- Keeps rain out of the room that holds a mower's display board, between the control pod and the deck under it.
- The room's outline on the deck is 75.1 × 104 mm. Two corners on one long side have 20 mm radii, the other two 4 mm.
- The pod's rim stands on this outline, up to 2.6 mm wide inward, and stops 1 mm above the flat deck when screwed down. On the long side with the 4 mm corners it is a partition 1.8 mm thick, 0.4 mm inside the outline. Beyond it the pod's side walls run straight on round the stop button's room, which rain enters.
- A ridge on the deck, 4 mm high, begins 3.5 mm inside the outline.
- Screws pull the pod down from below; the closing force should stay low.
- Outdoors for years; must stay in place while the pod is fitted. 30,000 a year.

A soft ring has to fill a 1 mm gap under a plastic rim that is never quite flat. Closed-cell EPDM foam does this with little force, takes up hardly any water and stands years of weather, and a ring can be die cut from adhesive-backed sheet and stuck to the deck before the pod arrives.

The sheet is 1.5 mm thick, so the rim squeezes it by a third. That leaves some sealing pressure where the rim bows between its screws.

The ring is 3.6 mm wide. It reaches 0.4 mm outside the outline and 3.2 mm inside it, so the rim lands fully on foam even if the ring is stuck slightly off. Its inner edge stays 0.3 mm short of the ridge, which also guides it into position. The corners follow the outline's radii.

The model, in CadQuery:

```python
"""Pod gasket. x runs rearward and y to the right from the middle of the mower's drive axle; z = 0 is the top of the deck."""

import cadquery as cq

POD = [(-210, -91, 20), (-82, -91, 20), (-82, 13, 20), (-210, 13, 20)]
POD_WALL = 2.6
POD_GASKET_T = 1.5
BULKHEAD_X = -136.2                                         # parts the pod's sealed room from the stop button's, which drains
POD_DRY = [POD[0], *((BULKHEAD_X + POD_WALL / 2, y, 4) for x, y, r in POD[1:3]), POD[3]]
POD_GASKET = (-0.4, POD_WALL + 0.6)                         # its edges, inset from the sealed room's outline


def plate(corners, inset, t):
    """A plate over the rectangle through corners (x, y, radius), its edge moved inward by inset."""
    (x0, y0, front_r), (x1, y1, rear_r) = corners[0], corners[2]
    return (
        cq.Workplane("XY", origin=(x0 + inset, y0 + inset, 0))
        .box(x1 - x0 - 2 * inset, y1 - y0 - 2 * inset, t, centered=False)
        .edges("|Z and <X").fillet(front_r - inset)
        .edges("|Z and >X").fillet(rear_r - inset)
    )


def frame(corners, outer, inner, t):
    return plate(corners, outer, t).cut(plate(corners, inner, t))


result = frame(POD_DRY, *POD_GASKET, POD_GASKET_T)
```
